- Rear face and half the roof of a robot's upper housing, which carries the stop controls.
- Datum: robot's upright axis at deck level; x aft, y right, z up.
- Foot: on the deck at x = 107. The face leans forward 3°; the roof's top is at z = 336.
- Side plates stand against both edges, their inner faces 211 mm apart, and are joined to it all along.
- A front half meets the roof at x = -10.
- M4 screws hold the roof to two straps, one on each side of the mast, at x = 14, y = ±68 and ±94.
- A 90 mm mast passes through the roof on the axis and must not touch when pushed.
- Stop button, 22 mm, at y = 55, z = 53; reset button, 22 mm, at y = 55, z = 118; M16 cable gland at y = 20, z = 20.
- The frame inside reaches x = 62.
- Firm hand presses; indoors; 20 a year.

Face and roof are one 1.5 mm aluminium sheet, so the edge people touch has no seam. It is laser-cut with its openings, and the upper edge is rolled to a 30 mm outside radius. The sheet is 211 mm wide and fits between the side plates, where 5052 welds cleanly and the joint can be dressed before painting.

Leaning 3° over 336 mm brings the face in by 17.6 mm, to x = 89 at the top. That still clears the frame at 62 mm.

The mast opening is 112 mm across, 11 mm clear all round, so a push on the mast does not load the housing. The roof ends at x = -9.7, which leaves a 0.6 mm seam to the front half.

Both buttons get 22.4 mm holes, 65 mm apart, and the gland 16.3 mm. Four 4.5 mm holes in the roof take the straps' screws.

The model, in build123d:

```python
"""Turret rear. Here z counts from the floor, so the deck is at z = 782."""

import math
from build123d import *

SKIN = 1.5
SEAM = 0.6
DRUM_R = 225
DECK_Z = 782
RIDGE_X, SLOPE = 118, 50
SEAM_SCREW_X, SEAM_SCREW_Z, DECK_SCREW_Y = 17, (398, 582), (123, 180)
TURRET_HALF, TURRET_Z, TURRET_LEAN, TURRET_R = 107, 1118, 3, 30
TURRET_SEAM_X = -10
TURRET_HOLE = 112
TURRET_SCREW_X, TURRET_SCREW_Z, TURRET_SCREW_Y = 14, (815, 953, 1094), (68, 94)
PANEL_HOLE = 22.4
STOP_Y, STOP_Z, RESET_Z = 55, 835, 900
LOOP_Y, LOOP_Z, LOOP_GLAND_S = 20, 802, 70
SOCKET_Y = -35
LEAD_GLAND_S = 165
LEFT, RIGHT = -1, 1
CLEAR = {3: 3.4, 4: 4.5, 5: 5.5, 6: 6.6, 8: 9}
HANGING = (Align.CENTER, Align.CENTER, Align.MAX)
UP = (0, 0, 1)
ASTERN = (1, 0, 0)


def sin(angle):
    return math.sin(math.radians(angle))


def cos(angle):
    return math.cos(math.radians(angle))


def tan(angle):
    return math.tan(math.radians(angle))


def facing(point, z=UP, x=None):
    """A place whose z axis points the given way."""
    return Plane(origin=point, x_dir=x, z_dir=z).location


def level(points, z, way=UP):
    return [facing((x, y, z), way, ASTERN) for x, y in points]


FRONT_SLOPE = Plane(origin=(-RIDGE_X, 0, DECK_Z), x_dir=(-cos(SLOPE), 0, -sin(SLOPE)), z_dir=(-sin(SLOPE), 0, cos(SLOPE)))
ABOUT_TURN = Rot(0, 0, 180)


def on_slope(s, y=0, lift=0, end=-1):
    """The place s down the front slope (end -1) or the rear slope (end 1)."""
    at = FRONT_SLOPE.location * Pos(s, end * y, lift)
    return at if end < 0 else ABOUT_TURN * at


def on_turret(end, y, z):
    x = TURRET_HALF - (z - DECK_Z) * tan(TURRET_LEAN)
    return facing((end * x, y, z), (end * cos(TURRET_LEAN), 0, sin(TURRET_LEAN)), (0, end, 0))


def on_side(side, x, y, z):
    """A place on an upright face that looks to the left or the right."""
    return facing((x, side * y, z), (0, side, 0), ASTERN)


GLANDS = [on_slope(LEAD_GLAND_S, SOCKET_Y, end=1), on_slope(LOOP_GLAND_S, LOOP_Y, end=1), on_turret(1, LOOP_Y, LOOP_Z)]


def seam_screws(side):
    """Where the rear shell is screwed to the straps of the front shell: drum, deck and turret."""
    drum = [on_side(side, SEAM_SCREW_X, DRUM_R, z) for z in SEAM_SCREW_Z]
    deck = level([(SEAM_SCREW_X, side * y) for y in DECK_SCREW_Y], DECK_Z)
    turret = [on_side(side, TURRET_SCREW_X, TURRET_HALF, z) for z in TURRET_SCREW_Z]
    return drum, deck, turret + level([(TURRET_SCREW_X, side * y) for y in TURRET_SCREW_Y], TURRET_Z)


def outline(points, radii=None, plane=Plane.XY):
    """A polygon; radii rounds the corners that it names by their index."""
    area = sum(a[0] * b[1] - a[1] * b[0] for a, b in zip(points, [*points[1:], points[0]]))
    with BuildSketch(plane) as sketch:
        Polygon(*(points if area > 0 else points[::-1]), align=None)
        for radius in set((radii or {}).values()):
            vertices = sketch.vertices()
            fillet([min(vertices, key=lambda v: math.dist((v.X, v.Y), points[k])) for k in radii if radii[k] == radius], radius)
    return sketch.sketch


def folded(points, t, r, plane):
    """The section of a folded sheet: points run along one face, the metal lies to their left, r is the inner radius."""
    p = [Vector(*q) for q in points]
    ways = [(b - a).normalized() for a, b in zip(p, p[1:])]
    lefts = [Vector(-w.Y, w.X) for w in ways]
    far = [q + (a + b) * (t / (1 + a.dot(b))) for q, a, b in zip(p, [lefts[0], *lefts], [*lefts, lefts[-1]])]
    radii = {}
    for k in range(1, len(p) - 1):
        turns_left = ways[k - 1].cross(ways[k]).Z > 0
        radii[k], radii[2 * len(p) - 1 - k] = (r + t, r) if turns_left else (r, r + t)
    return outline([(q.X, q.Y) for q in p + far[::-1]], radii, plane)


def holes(d, seats, depth=10):
    """Plain holes that start just above their seats."""
    with Locations(*[at * Pos(0, 0, 0.5) for at in seats]):
        Cylinder(d / 2, depth + 0.5, align=HANGING, mode=Mode.SUBTRACT)


def turret_line(end, z):
    """The outer line of one half of the turret from the side, from height z to the seam."""
    return [(on_turret(end, 0, z).position.X, z), (on_turret(end, 0, TURRET_Z).position.X, TURRET_Z), (TURRET_SEAM_X + end * SEAM / 2, TURRET_Z)]


def turret_wrap(end):
    with BuildPart() as p:
        line = turret_line(end, DECK_Z + SKIN * sin(TURRET_LEAN))[::end]
        extrude(folded(line, SKIN, TURRET_R - SKIN, Plane.XZ), TURRET_HALF - SKIN, both=True)
        holes(TURRET_HOLE, [Pos(0, 0, TURRET_Z)], 3)
    return p.part


with BuildPart() as p:
    add(turret_wrap(1))
    holes(PANEL_HOLE, [on_turret(1, STOP_Y, z) for z in (STOP_Z, RESET_Z)])
    holes(16.3, GLANDS[2:])
    holes(CLEAR[4], seam_screws(LEFT)[2][3:] + seam_screws(RIGHT)[2][3:])

result = p.part
```
